- Drives the first gear stage of a robot's base axis, straight from the motor shaft. Ratio 3.5:1.
- Datum: the motor's flange face.
- Shaft: 24 mm, from a shoulder at 21 mm to its end at 42 mm, with an 8 x 7 x 18 mm key and an M6 thread in the end. A plate under that screw holds the pinion.
- Mating gear: 84 straight teeth, module 2, 20°, no profile shift; it lies from 24 to 40 mm, 108 mm off the shaft's axis.
- Room: a 58 mm bore, 53 mm deep.
- Peak torque 19.4 N m, both ways, at up to 4,100 rpm, in soft grease.
- 1,500 a year.

The ratio and the centre distance fix the teeth: 84 / 3.5 = 24, and 2 x (84 + 24) / 2 = 108 mm. The tips are then 52 mm across, 3 mm clear of the bore all round.

The pinion is 22 mm long, from 21 to 43 mm. It overlaps the wheel by 3 mm at each side, so axial scatter never shortens the contact. It also stands 1 mm past the shaft's end, so the end plate presses on the pinion and clamps it to the shoulder.

Peak tooth force is 19.4 / 0.024 = 810 N. Over 16 mm of face that is about 75 MPa of root bending, which is modest; wear on the flanks matters more. So the material is 16MnCr5, hobbed and carburised, with the bore ground afterwards.

A plain cylinder lets the hob run right through. Between the keyway's corners and the tooth root about 5.7 mm of steel remain.

The keyway goes 3.3 mm into the hub, to 15.3 mm from the axis, as DIN 6885 has it for this key. Over a standard shaft groove of 4 mm the key's top lies at 12 - 4 + 7 = 15 mm, so 0.3 mm stays free above it. A keyway of 3 mm would be 0.3 mm too shallow: its floor would touch the key, which could then push the pinion off centre.

The model, in CadQuery:

```python
"""J1 pinion. z = 0 is its end at the shaft's shoulder, 21 mm from the motor's flange face; z runs on to the shaft's end."""

import math
import cadquery as cq

LEAD_IN = 0.5
SHAFT = 24
KEY = (8, 7, 18)
MODULE = 2
TEETH = 24
OD = 52
BACKLASH = 0.06
PINION_WIDE = 22

pitch_radius = MODULE * TEETH / 2


def polar(radius, angle):
    return radius * math.cos(math.radians(angle)), radius * math.sin(math.radians(angle))


def bush(bore, od, long, edge=LEAD_IN):
    return cq.Workplane("XY").circle(od / 2).circle(bore / 2).extrude(long).faces("|Z").edges().chamfer(edge)


def half_tooth(radius, pressure=20):
    """Half the angle of an involute tooth at a radius, in radians."""
    alpha = math.radians(pressure)
    here = math.acos(min(1, pitch_radius * math.cos(alpha) / radius))
    thick = math.pi / 2 - BACKLASH / MODULE
    return thick / TEETH + math.tan(alpha) - alpha - math.tan(here) + here


def gear_outline(od):
    """Involute teeth of 20 degrees, the first on +x."""
    root, tip, step = pitch_radius - 1.25 * MODULE, od / 2, 360 / TEETH
    flank = [(r, math.degrees(half_tooth(r))) for r in (root + (tip - root) * k / 12 for k in range(13))]
    outline = cq.Workplane("XY").moveTo(*polar(root, -flank[0][1]))
    for k in range(TEETH):
        rise, fall = ([polar(r, k * step + way * angle) for r, angle in flank] for way in (-1, 1))
        outline = (
            outline.spline(rise[1:], includeCurrent=True)
            .threePointArc(polar(tip, k * step), fall[-1])
            .spline(fall[-2::-1], includeCurrent=True)
            .threePointArc(polar(root, (k + 0.5) * step), polar(root, (k + 1) * step - flank[0][1]))
        )
    return outline.close()


def keyway_top(shaft, key):
    """How far the hub's keyway reaches from the axis: DIN 6885 gives its depth, here by the key's height."""
    return shaft / 2 + {5: 2.3, 7: 3.3}[key[1]]


blank = bush(SHAFT, OD, PINION_WIDE)
keyway = cq.Workplane("XY").box(keyway_top(SHAFT, KEY), KEY[0], PINION_WIDE, centered=(False, True, False))
# The teeth stand proud of the blank, which gives them their tips and chamfers.
teeth = gear_outline(OD + 0.1).extrude(PINION_WIDE)

result = blank.cut(keyway).intersect(teeth)
```
